A push rod works a robot's forearm, and a crank moves that rod. This pin joins the two and sticks out of the crank on one side only. Zero is the middle of the rod's bearing; positions run towards the crank.

- Rod bearing: spherical, inner ring 20 mm bore, from −8 to 8 mm. The ring must be clamped.
- Thrust washer of plastic, 24 mm bore, from 12.5 to 14 mm; it needs a seat.
- Crank: 20 mm reamed bore in ductile iron, from 14 to 50 mm.
- At both ends there is room for a thick 23 mm washer and an M8 screw.
- Rod force: up to 13.8 kN across the pin, reversing.
- Open to dust. 500 a year.

The pin is a cantilever, and bending at the crank's face decides its steel. There 13.8 kN acts on a 14 mm lever: 193 N m. The 24 mm section, less the 6.8 mm drilling of its thread, has a modulus of 1348 mm³, so it sees about 143 MPa, reversing. The mouth of the press fit multiplies that by up to about 2.5, to some 360 MPa. Plain carbon steel stands only about 350 MPa even when heat-treated, which leaves no margin, so the pin is turned from heat-treated 42CrMo4 bar, which stands about 500 MPa reversing.

That is why the 24 mm diameter runs on into the crank, to 42 mm. A 20 mm shank from the face on would see 250 MPa there, and some 620 MPa in its sharp corner with the collar: too much even for this steel. At 42 mm the corner lies deep in the crank, where little bending is left. The corner at the bearing has a lever of only 8 mm: 110 N m on a 20 mm section of 775 mm³, or 142 MPa. This corner is sharp too, and the same factor of 2.5 makes that some 360 MPa, no more than at the face.

The pin doesn't go into the crank's 20 mm bore as it stands. Before any pin is made, the crank's designer is asked to open that bore to 24 mm from 14 to 42 mm. The last 8 mm stay at 20 mm, since the 23 mm washer would drop into a wider bore.

A collar of 24 mm runs from 8 to 14 mm and does two jobs. It backs the bearing's inner ring and centres the plastic washer. The shoulder at 42 mm stops the pin in the crank.

In the crank's 24 mm bore the pin is 0.04 mm oversize, a press fit. Its last 7 mm are 19.5 mm across and stand clear of the 20 mm bore, so only one diameter has to be pressed. It ends 1 mm inside the far face, so a washer and screw there pull on the crank and not on the pin's own end. On the other side it ends 0.5 mm inside the bearing, so that washer clamps the ring against the collar. Each end has an M8 thread.

CAD program (FreeCAD, mm):

```python
"""Rod pin."""

import math
import FreeCAD as App
import Part
from FreeCAD import Vector

EDGE = 0.5
PRESS = 0.02
SNUG = 0.01
PITCHES = {3: 0.5, 4: 0.7, 5: 0.8, 6: 1, 8: 1.25, 10: 1.5, 12: 1.75, 16: 2}
LEVER_FACE = -14
LEVER_BACK = -50
PIN_SHOULDER = 42  # deep in the crank, so that no corner lies at its face, where bending is greatest
ROD_PIN = [(20 + SNUG, -7.5, 8), (24, 8, -LEVER_FACE), (24 + 2 * PRESS, -LEVER_FACE, PIN_SHOULDER), (19.5, PIN_SHOULDER, -LEVER_BACK - 1)]


def pilot(d, depth):
    """Diameter and full depth of the twist drill that starts a tapped hole."""
    pitch = PITCHES[d]
    return round(d - pitch + 0.01, 1), depth + 2.5 * pitch


def spun(points):
    """A solid of revolution about z from points (radius, z)."""
    corners = [Vector(r, 0, z) for r, z in points]
    face = Part.Face(Part.makePolygon(corners + corners[:1]))
    return face.revolve(Vector(0, 0, 0), Vector(0, 0, 1), 360)


def hole_solid(d, mouth, floor):
    """A tapped hole along z, from station mouth to station floor."""
    into = Vector(0, 0, 1 if floor > mouth else -1)
    start, depth = Vector(0, 0, mouth), abs(mouth - floor)
    drill, deep = pilot(d, depth)
    thread = Part.makeCylinder(d / 2, depth, start, into)
    core = Part.makeCylinder(drill / 2, deep, start, into)
    tip = Part.makeCone(drill / 2, 0, 0.3 * drill, start + into * deep, into)
    return thread.multiFuse([core, tip]).removeSplitter()


def contour(steps, edge):
    """(radius, z) along a row of diameters, with a chamfer on each outside corner."""
    points = []
    for k, (d, z0, z1) in enumerate(steps):
        before, after = ((d - steps[j][0]) / 2 if 0 <= j < len(steps) else math.inf for j in (k - 1, k + 1))
        points += [(d / 2 - edge, z0), (d / 2, z0 + edge)] if before > edge else [(d / 2, z0)]
        points += [(d / 2, z1 - edge), (d / 2 - edge, z1)] if after > edge else [(d / 2, z1)]
    return points


def turned(steps):
    return spun(contour(steps, EDGE) + [(0, steps[-1][2]), (0, steps[0][1])])


ROD_PIN_CUTS = [hole_solid(8, ROD_PIN[0][1], 11), hole_solid(8, ROD_PIN[-1][2], 31)]

part = turned(ROD_PIN)
for hole in ROD_PIN_CUTS:
    part = part.cut(hole)

result = part.removeSplitter()
Part.show(result)
```
